Design the upper plate of a quadcopter frame. It closes the clamp on four arms and carries the circuit boards. The datum is the frame's centre, y to the rear.

- Four arms, 12 mm wide, lie beneath it on the diagonals. Their root gussets end at y = ±29.7 and have triangular windows with corners (±3.6, ±14.5), (±14.6, ±25.5) and (±3.6, ±25.5).
- Twelve self-clinching M3 nuts (shank 4.2 mm, 1 mm into the plate) sit on top at 21.6, 31.6 and 43 mm along each diagonal.
- Four M3 countersunk studs (90°, heads 6.72 mm) point up at (±10, ±10). The arms lie flat over their heads.
- A cable grip is held by two M3 screws at (±6.25, 35.5).
- Each arm lifts its outer end with 54 N and bends it by 680 N·mm at 21.6 mm.
- It must be light, insulating and cheap, for outdoor use; 300 a year.

Routed phenolic laminate, 3 mm thick, insulates at low cost and needs no tooling. The underside comes first, for the studs' 6.9 mm countersinks. They leave 1.15 mm of straight hole above the heads, which lie just under the face so that the arms sit flat.

Laminate doesn't flow into a clinching nut's undercut as sheet metal does. The nut holes are therefore 4.15 mm, 0.05 mm tight on the shank, with a 0.3 mm lead-in. Screw pull does the rest.

The ears match the arms' width and end at 48 mm, which leaves 2.9 mm of sheet beyond the last hole. Beside the inner nuts, 680 N·mm on a net 11 x 3 mm gives 41 MPa, against about 100.

The front and rear edges follow the gussets at 29.7 mm, and the triangular windows line up with theirs. A tab 22 mm wide runs back to 40.3 mm to carry the cable grip. A central diamond and two side windows take out more mass.

The model, in build123d:

```python
"""Stack plate. Carries the press nuts, the studs for the boards and, on its rear tab, the screws for a printed cable grip."""

import math
from build123d import *

STACK_T = 3
ARM_ANGLES = (45, 135, 225, 315)
ARM_W = 12
FLANK = ARM_W / math.sqrt(2)  # where an arm's flank, drawn on, crosses the frame's axes
STUD_SQUARE = 20  # 20 x 20 M3 flight-controller pattern
INNER_SQUARE = 30.5  # 30.5 x 30.5 M3 flight-controller pattern
STUD_R = STUD_SQUARE / math.sqrt(2)
INNER_R = INNER_SQUARE / math.sqrt(2)
MIDDLE_R = 31.6
OUTER_R = 43
SCREW_RS = (INNER_R, MIDDLE_R, OUTER_R)
CLEAR_HOLE_D = 3.2  # ISO 273 fine for M3, for the studs and the grip's screws
SINK_D = 6.9  # takes an ISO 10642 M3 head just under the face
SINK_ANGLE = 90
LEAD_IN = 0.3  # at the mouths of the grip screw and press nut holes
EDGE_BREAK = 0.2  # on the outline and windows, for the wires
BODY_Y = 29.7  # front and rear edge of the gussets and of the stack plate
GUSSET_R = 10
WAIST_X = 26.3
EAR_CORNER_R = 3
DIAMOND_SIDE = 14.2
DIAMOND_R = 2.5
RIB_W = 7.2
TRIANGLE_TIP_Y = 14.5
TRIANGLE_BASE_Y = 25.5
TRIANGLE_R = 2
TRIANGLE_POINT_R = 1.5
SIDE_WINDOW_RS = (4, 1.5)
STACK_EAR_R = 48
STACK_WAIST_R = 14
STACK_WINDOW = (15.5, 21, 10)  # each side window: inner x, outer x, half its length
TAB_W = 22
TAB_Y = 40.3
TAB_R = 3
GRIP_PITCH = 12.5
GRIP_Y = 35.5
PRESS_HOLE_D = 4.15  # laminate doesn't flow into the undercut as sheet metal does, so it grips the shank by 0.05, a strain of 1.2%


def turned(x, y, angle):
    """A point turned about the origin."""
    c, s = math.cos(math.radians(angle)), math.sin(math.radians(angle))
    return x * c - y * s, x * s + y * c


def on_legs(*radii):
    """Points at these distances from the centre, on each leg of the X."""
    return [turned(r, 0, angle) for angle in ARM_ANGLES for r in radii]


def upright(points, z):
    """Places for what goes in from above."""
    return [Location((x, y, z)) for x, y in points]


def from_below(points, z=0):
    """Places for screws and holes that go in from below."""
    return [Location((x, y, z), (180, 0, 0)) for x, y in points]


def across_x(corners):
    """Corners mirrored from right to left."""
    return [(-x, y, r) for x, y, r in reversed(corners)]


def across_y(corners):
    """Corners mirrored from rear to front."""
    return [(x, -y, r) for x, y, r in reversed(corners)]


def four_ways(corners):
    """A window in each quarter."""
    return [corners, across_x(corners), across_y(across_x(corners)), across_y(corners)]


def rounded_polygon(corners):
    """A sketch through corners (x, y, radius), anticlockwise."""
    with BuildSketch(mode=Mode.PRIVATE) as shape:
        Polygon(*[(x, y) for x, y, _ in corners], align=None)
        for x, y, r in corners:
            fillet(shape.vertices().sort_by_distance((x, y, 0))[0], r)
    return shape.sketch


def ear(reach):
    """The two corners of a plate's ear, as wide as the arm."""
    return [(*turned(reach, side * ARM_W / 2, ARM_ANGLES[0]), EAR_CORNER_R) for side in (-1, 1)]


def side_windows(inner, outer, half):
    """The trapezoid at each side of a plate's waist."""
    rear = [(outer, half, SIDE_WINDOW_RS[1]), (inner, half - (outer - inner), SIDE_WINDOW_RS[0])]
    right = rear + across_y(rear)
    return [right, across_x(right)]


GRIP_POINTS = [(side * GRIP_PITCH / 2, GRIP_Y) for side in (-1, 1)]
DIAMOND = [(*turned(DIAMOND_SIDE / math.sqrt(2), 0, angle), DIAMOND_R) for angle in range(0, 360, 90)]
TRIANGLE = [
    (RIB_W / 2, TRIANGLE_TIP_Y, TRIANGLE_R),
    (RIB_W / 2 + TRIANGLE_BASE_Y - TRIANGLE_TIP_Y, TRIANGLE_BASE_Y, TRIANGLE_POINT_R),
    (RIB_W / 2, TRIANGLE_BASE_Y, TRIANGLE_R),
]

quarter = [(WAIST_X, WAIST_X - FLANK, STACK_WAIST_R), *ear(STACK_EAR_R), (BODY_Y - FLANK, BODY_Y, GUSSET_R)]
tab = [(TAB_W / 2, BODY_Y, TAB_R), (TAB_W / 2, TAB_Y, TAB_R)]
right = across_y(quarter) + quarter + tab
with BuildPart() as plate:
    with BuildSketch():
        add(rounded_polygon(right + across_x(right)))
        for window in (DIAMOND, *side_windows(*STACK_WINDOW), *four_ways(TRIANGLE)):
            add(rounded_polygon(window), mode=Mode.SUBTRACT)
    extrude(amount=STACK_T)
    chamfer(plate.faces().filter_by(Axis.Z).edges(), EDGE_BREAK)
    with Locations(*upright(on_legs(*SCREW_RS), STACK_T)):
        CounterSinkHole(PRESS_HOLE_D / 2, PRESS_HOLE_D / 2 + LEAD_IN, counter_sink_angle=SINK_ANGLE)
    with Locations(*upright(GRIP_POINTS, STACK_T), *from_below(GRIP_POINTS)):
        CounterSinkHole(CLEAR_HOLE_D / 2, CLEAR_HOLE_D / 2 + LEAD_IN, counter_sink_angle=SINK_ANGLE)
    with Locations(*from_below(on_legs(STUD_R))):  # the studs' heads lie flush over the arms
        CounterSinkHole(CLEAR_HOLE_D / 2, SINK_D / 2, counter_sink_angle=SINK_ANGLE)

result = plate.part
```
